A floor robot's range finder spins at 300 rpm, driven by a small motor through a round rubber belt, 1.5 mm thick. This part is the pulley on the motor's shaft.

From the motor's mounting face: the knurled 2 mm shaft ends at 11.5, the belt's middle runs at 10.6, the two screw heads beside the shaft reach 3.6, and the deck above lies at 12.5. The belt's seat on the rotor is 60 mm across, with its axis 46.4 mm away.

The motor does 3,500 rpm at its full 5 V and is regulated by the controller, so plan for 2,500 rpm at most. Starting the rotor takes up to 0.012 N m at the rotor. Uneven speed blurs the map, so the belt's seat must run true. The place is dry and fairly clean. We build 100,000 robots a year, with one pulley each.

True running comes first: an error of 0.05 mm on so small a radius already changes the speed by 1%. Turned from free-cutting brass bar, bore and groove can be cut in one clamping. A moulded pulley would be cheaper, but its groove needs side slides, and their parting line would cross the belt's seat.

The seat is 8 mm across. Counted to the belt's middle, the ratio is 61.5 / 9.5 = 6.5, so the motor turns at 1,940 rpm. The belt pulls only 0.4 N at the start.

The groove is 1.6 mm wide and 1 mm deep, which holds two thirds of the belt. The outside is 10 mm.

Most of the 6.5 mm length lies below the groove, where there is room above the screw heads. It gives the 1.95 mm bore 5.9 mm of press fit on the shaft. Above the groove a 0.7 mm flange is left, 0.4 mm under the deck.

CAD program (FreeCAD, mm):

```python
"""Laser pulley, about the motor shaft's axis. Its lower end lies on z = 0, which is 5.6 above the motor's mounting face.
LASER_BELT_Z and PULLEY_Z are heights above the floor; the mounting face lies at 62 there."""

import FreeCAD as App
import Part
from FreeCAD import Vector

LASER_BELT_Z = 72.6
LASER_PULLEY_D = 8

PULLEY_Z, PULLEY_L, PULLEY_D, PULLEY_BORE, PULLEY_GROOVE = 67.6, 6.5, 10, 1.95, 1.6

groove, r = LASER_BELT_Z - PULLEY_Z, PULLEY_D / 2
groove_base = Vector(0, 0, groove - PULLEY_GROOVE / 2)
ring = Part.makeCylinder(r + 1, PULLEY_GROOVE, groove_base).cut(
    Part.makeCylinder(LASER_PULLEY_D / 2, PULLEY_GROOVE, groove_base))
bore = Part.makeCylinder(PULLEY_BORE / 2, PULLEY_L + 2, Vector(0, 0, -1))
pulley = Part.makeCylinder(r, PULLEY_L).cut(ring).cut(bore)

result = pulley
Part.show(result)
```
